Between the elbow housing and the rear collar of an underwater arm, a round link must keep the sea at 300 m (3 MPa) off two circuit boards. Measured from the front seam, the housing ends at 0 and the collar begins at 76.5 mm. Both are 40 mm across and have a plain 33 mm bore, 7.3 mm deep, with a 2.5 mm dowel that stands 3 mm out of the floor at 15.1 mm radius, both dowels on the same side. Three M3 tie screws at 11.1 mm radius pass through the inside and clamp the three pieces with 4 kN; 20 mm wide boards lie between them. The link must hold the two ends square and in line in roll, under 16 N m of bending. The O-ring cord is 1.5 mm. We need 200 a year.

The tie screws do the holding, so the ends need no threads, only true faces. I turn the tube from aluminium 6061-T6 bar and hard anodise it. Two 40 mm flanges form the seams. Each spigot is 7 mm long in its 7.3 mm bore, so the flange seats and the end doesn't.

An O-ring groove with a 30.6 mm floor leaves 1.2 mm for the 1.5 mm cord, a squeeze of a fifth. Under it the 28.4 mm bore leaves 1.1 mm of wall, which sees 44 MPa at depth. A notch 2.53 mm wide and 3.3 mm deep in each end takes the dowel. It stops 1.1 mm short of the groove, so it can't open a leak. At only 3 mm deep, its 0.8 mm corner radii would catch the dowel's end about 0.1 mm before the flange seats, with an overlap of 0.025 mm on each side. The extra 0.3 mm clears the dowel.

Between the seams the outside drops to 36 mm. The bore opens to 31 mm over 70.5 mm, which saves 23 g and leaves 2.5 mm of wall.

CAD program (CadQuery, mm):

```python
"""Base tube."""

import cadquery as cq

COLLAR_D, WAIST_D = 40, 36
COLLAR_R = COLLAR_D / 2
SEAM = 0.4  # chamfer on both sides of every seam
BLEND = 1.5  # radius at both ends of a 45 degree step
STEP = (COLLAR_D - WAIST_D) / 2
PLAY = 0.05  # comes off every spigot
BASE_TUBE_L = 76.5
GROOVE_W = 2
GROOVE_DEEP = 1.2
TUBE_SEAL_D = 33
TUBE_LAND = 0.6
TUBE_BORE, TUBE_FLANGE = 28.4, 2.5
BASE_SPIGOT_L = 7
BASE_RELIEF_D, BASE_RELIEF_AT = 31, 3  # between its flanges the bore is relieved
TUBE_KEY_D = 2.5
TUBE_KEY_OUT = 3
TUBE_NOTCH_R = 0.8
TUBE_NOTCH_SPARE = 0.3  # added to the notch's depth, so that its rounded corners clear the dowel's end
KEY_PLAY = 0.03


def tube_end(z, way):
    """Points (radius, z) from the tube's waist over its flange, seal and spigot into the relieved bore."""
    at = lambda along: z + way * along
    waist, bore, relief = WAIST_D / 2, TUBE_BORE / 2, BASE_RELIEF_D / 2
    spigot = (TUBE_SEAL_D - PLAY) / 2
    groove = spigot - (GROOVE_DEEP - PLAY / 2)
    return [
        (waist, at(-TUBE_FLANGE - STEP)),
        (COLLAR_R, at(-TUBE_FLANGE)),
        (COLLAR_R, at(-SEAM)),
        (COLLAR_R - SEAM, z),
        (spigot, z),
        (spigot, at(TUBE_LAND)),
        (groove, at(TUBE_LAND)),
        (groove, at(TUBE_LAND + GROOVE_W)),
        (spigot, at(TUBE_LAND + GROOVE_W)),
        (spigot, at(BASE_SPIGOT_L - SEAM)),
        (spigot - SEAM, at(BASE_SPIGOT_L)),
        (bore + 0.3, at(BASE_SPIGOT_L)),
        (bore, at(BASE_SPIGOT_L - 0.3)),
        (bore, at(-BASE_RELIEF_AT)),
        (relief, at(-BASE_RELIEF_AT)),
    ]


def on_step(edge):
    """Whether a circular edge is an end of one of the 45 degree steps."""
    low, high = TUBE_FLANGE - 0.1, BASE_TUBE_L - TUBE_FLANGE + 0.1
    return edge.radius() > WAIST_D / 2 - 0.1 and low < edge.Center().z < high


tube = (
    cq.Workplane("XZ")
    .polyline(tube_end(0, -1)[::-1] + tube_end(BASE_TUBE_L, 1))
    .close()
    .revolve(360, (0, 0, 0), (0, 1, 0))
    .edges("%CIRCLE")
    .filter(on_step)
    .fillet(BLEND)
)

# Both key notches, seen from outside the wall; the tube's length lies along y.
notches = (
    cq.Sketch()
    .push([(0, -BASE_SPIGOT_L), (0, BASE_TUBE_L + BASE_SPIGOT_L)])
    .rect(TUBE_KEY_D + KEY_PLAY, 2 * (TUBE_KEY_OUT + TUBE_NOTCH_SPARE))
    .reset()
    .vertices()
    .fillet(TUBE_NOTCH_R)
)

result = tube.cut(cq.Workplane("YZ").placeSketch(notches).extrude(COLLAR_R))
```
